A drone's spray tank hangs between four leaning legs, with the battery on top: 17 kg when full. At each leg one part joins the two. The tank offers an M4 brass insert with a level face, pointing down in a pocket 24 mm wide whose end wall lies 12 mm beyond the screw. The leg is a laminate tube of 22 mm that leans inward by 22°; 3.2 mm below the insert's face, its axis passes 41.9 mm outboard of the screw. The mass lies about 17 mm ahead of the middle between front and rear legs, which stand 126 mm apart, so a landing of 3 g brings about 160 N to each front joint. The leg can't be drilled, and it must slide out for repair. 12,000 are needed a year, in the wet.

Gripping an undrilled tube that must come out again calls for a split ring. The ring is 22 mm high, bored to 22.06 mm with a wall of 3 mm, and two M3 screws close it on the outboard side. Its grip is spread round the laminate.

From the ring a foot reaches level under the tank, so ring and foot stand 22° apart. Cast in one piece, that angle costs nothing and comes out the same 12,000 times. A bent sheet bracket would need a separate ring.

The foot is 14 mm wide and cast 7 mm thick. Landing puts 160 N at 27 mm from the ring, and with the casting's draft that gives about 42 MPa, well within A380. The foot ends 7 mm past the screw, clear of the pocket's wall. As cast, its upper and lower faces fall away by 2° to each side of a ridge along the middle, so it would rock on the insert's level face, with gaps of 0.2 mm at the edges. Both faces therefore get a spot face round the screw, 12 mm across and 0.5 mm deep, which leaves 6 mm between them. At 0.25 mm the cutter would take only 0.04 mm at the rim, too little for a casting's scatter. The insert's flange, 11 mm across and 1.5 mm thick, sits in the upper one and keeps the ridge off the tank.

The ring's bore is cored by a slide and then machined, because draft would leave the tube gripped at one end only. The last 3 mm of the slit are cut afterwards.

CAD program (build123d, mm):

```python
"""Tank clamp. The origin lies on the leg's axis, 3.2 mm below the insert's face; z runs up the leaning leg, and -y points outboard."""

import math
from build123d import *

DIE_DRAFT = 2
TAP_PITCH = {3: 0.5, 4: 0.7, 5: 0.8}
CLEAR = {3: 3.4, 4: 4.5, 5: 5.5}
SLIT = 1.5
SEAT_PLAY = 0.06
SKID_Y = 278
FOAM_D = 30
LEG_D = 22
LEG_X = 63
LEG_SPLAY = 22
BARREL_R = 14
PINCH_AT = 18
PINCH_HALF = 6
SKID_Z = FOAM_D / 2
TANK_CLAMP_AT, TANK_CLAMP_H, TANK_FOOT_T, SLIT_BRIDGE = 278, 22, 6, 3
FOOT_SEAT_D, FOOT_STOCK = 12, 0.5  # the foot's two spot faces, and their depth in the casting; TANK_FOOT_T is left between them
TANK_BOLT_Y = 132
TANK_SEAT_Z = 277.5
INSERT_FLANGE = 1.5
FOOT_UNDER = TANK_SEAT_Z - INSERT_FLANGE - TANK_FOOT_T
UP = Vector(0, 0, 1)
STAND = (Align.CENTER, Align.CENTER, Align.MIN)
CUT = Mode.SUBTRACT


def tan(degrees):
    return math.tan(math.radians(degrees))


def outline(points, plane=Plane.XY, radius=0):
    with BuildSketch(plane) as sketch:
        Polygon(*points, align=None)
        if radius:
            fillet(sketch.vertices(), radius)
    return sketch.sketch


def oblong(u0, u1, v0, v1, plane=Plane.XY, radius=0):
    return outline([(u0, v0), (u1, v0), (u1, v1), (u0, v1)], plane, radius)


def turned(profile, at=(0, 0, 0), mode=Mode.ADD):
    """Revolves a profile of (radius, z) about an upright axis."""
    revolve(outline(profile, Plane(at, x_dir=(1, 0, 0), z_dir=(0, -1, 0))), Axis(at, UP), mode=mode)


def rod(at, along, d, length, end_d=None, mode=Mode.ADD):
    with Locations(Plane(at, z_dir=along)):
        if end_d:
            Cone(d / 2, end_d / 2, length, align=STAND, mode=mode)
        else:
            Cylinder(d / 2, length, align=STAND, mode=mode)


def plain(at, along, d, depth, **more):
    return dict(at=tuple(at), along=tuple(along), d=d, depth=depth, **more)


def tapped(at, along, size, depth):
    return plain(at, along, round(size - TAP_PITCH[size], 1), depth + 3 * TAP_PITCH[size], tap=size, tap_depth=depth)


def drill(holes):
    for hole in holes:
        at, along, d = Vector(hole["at"]), Vector(hole["along"]).normalized(), hole["d"]
        rod(at, along, hole.get("ream", d), hole["depth"], mode=CUT)
        rod(at + along * hole["depth"], along, d, 0.3 * d, 0.01, mode=CUT)
        if "tap" in hole:
            rod(at, along, hole["tap"], hole["tap_depth"], mode=CUT)
        if "countersink" in hole:
            rod(at, along, hole["countersink"], (hole["countersink"] - d) / 2, d, mode=CUT)


LEVEL = Rot(LEG_SPLAY, 0, 0)  # the floor's directions, seen from a leg
LEGS = [Rot(0, 0, turn) * Pos(x, -SKID_Y, SKID_Z) * Rot(-LEG_SPLAY, 0, 0) for turn in (0, 180) for x in (-LEG_X, LEG_X)]
TANK_CLAMP_ORIGIN = (LEGS[0] * Pos(0, 0, TANK_CLAMP_AT)).position
FOOT_Y, FOOT_Z = -TANK_BOLT_Y - TANK_CLAMP_ORIGIN.Y, FOOT_UNDER - TANK_CLAMP_ORIGIN.Z
TANK_PINCH_Z = (-4.5, 4.5)


def pinch_holes(heights):
    return [hole for z in heights for hole in (plain((PINCH_HALF, -PINCH_AT, z), (-1, 0, 0), CLEAR[3], PINCH_HALF - 0.5), tapped((-0.5, -PINCH_AT, z), (-1, 0, 0), 3, PINCH_HALF + 1))]


TANK_CLAMP_HOLES = [*pinch_holes(TANK_PINCH_Z), plain(Plane(LEVEL).from_local_coords((0, FOOT_Y, FOOT_Z)), Plane(LEVEL).z_dir, CLEAR[4], TANK_FOOT_T + 1)]


def leg_seat(mouth, floor, finished):
    """The bore for a leg: cored with draft, then bored."""
    way = math.copysign(1, floor - mouth)
    wide, narrow = (LEG_D / 2 + SEAT_PLAY / 2,) * 2 if finished else (LEG_D / 2 - 0.2, LEG_D / 2 - 0.2 - abs(floor - mouth) * tan(1.6))
    turned([(0, mouth), (LEG_D / 2 + 0.6, mouth), (wide, mouth + way * (LEG_D / 2 + 0.6 - wide)), (narrow, floor), (0, floor)], mode=CUT)


def slit(mouth, end, plane=Plane.XZ):
    with BuildPart() as wedge:
        extrude(outline([(-1.4, mouth), (1.4, mouth), (SLIT / 2, end), (-SLIT / 2, end)], plane), 30)
    return wedge.part


TANK_CLAMP_SLIT = (-TANK_CLAMP_H / 2, TANK_CLAMP_H / 2 - SLIT_BRIDGE)
finished = True

half = TANK_CLAMP_H / 2
with BuildPart() as clamp:
    rod((0, 0, -half), UP, 2 * BARREL_R, TANK_CLAMP_H)
    extrude(oblong(-PINCH_AT - 4.5, -8, 1.5 - half, half - 1.5, Plane.YZ, 3), PINCH_HALF, taper=DIE_DRAFT, both=True)
    extrude(LEVEL * oblong(8, FOOT_Y + 7, FOOT_Z - FOOT_STOCK, FOOT_Z + TANK_FOOT_T + FOOT_STOCK, Plane.YZ, 1.5), 7, taper=DIE_DRAFT, both=True)
    leg_seat(-half, half, finished)
    add(slit(*TANK_CLAMP_SLIT), mode=CUT)
    if finished:
        extrude(oblong(-SLIT / 2, SLIT / 2, half - SLIT_BRIDGE, half, Plane.XZ), 30, mode=CUT)
        for z, side in ((FOOT_Z, -1), (FOOT_Z + TANK_FOOT_T, 1)):  # level seats for the screw's head and the insert
            rod(Plane(LEVEL).from_local_coords((0, FOOT_Y, z)), Plane(LEVEL).z_dir * side, FOOT_SEAT_D, FOOT_STOCK + 1, mode=CUT)
        drill(TANK_CLAMP_HOLES)

result = clamp.part
```
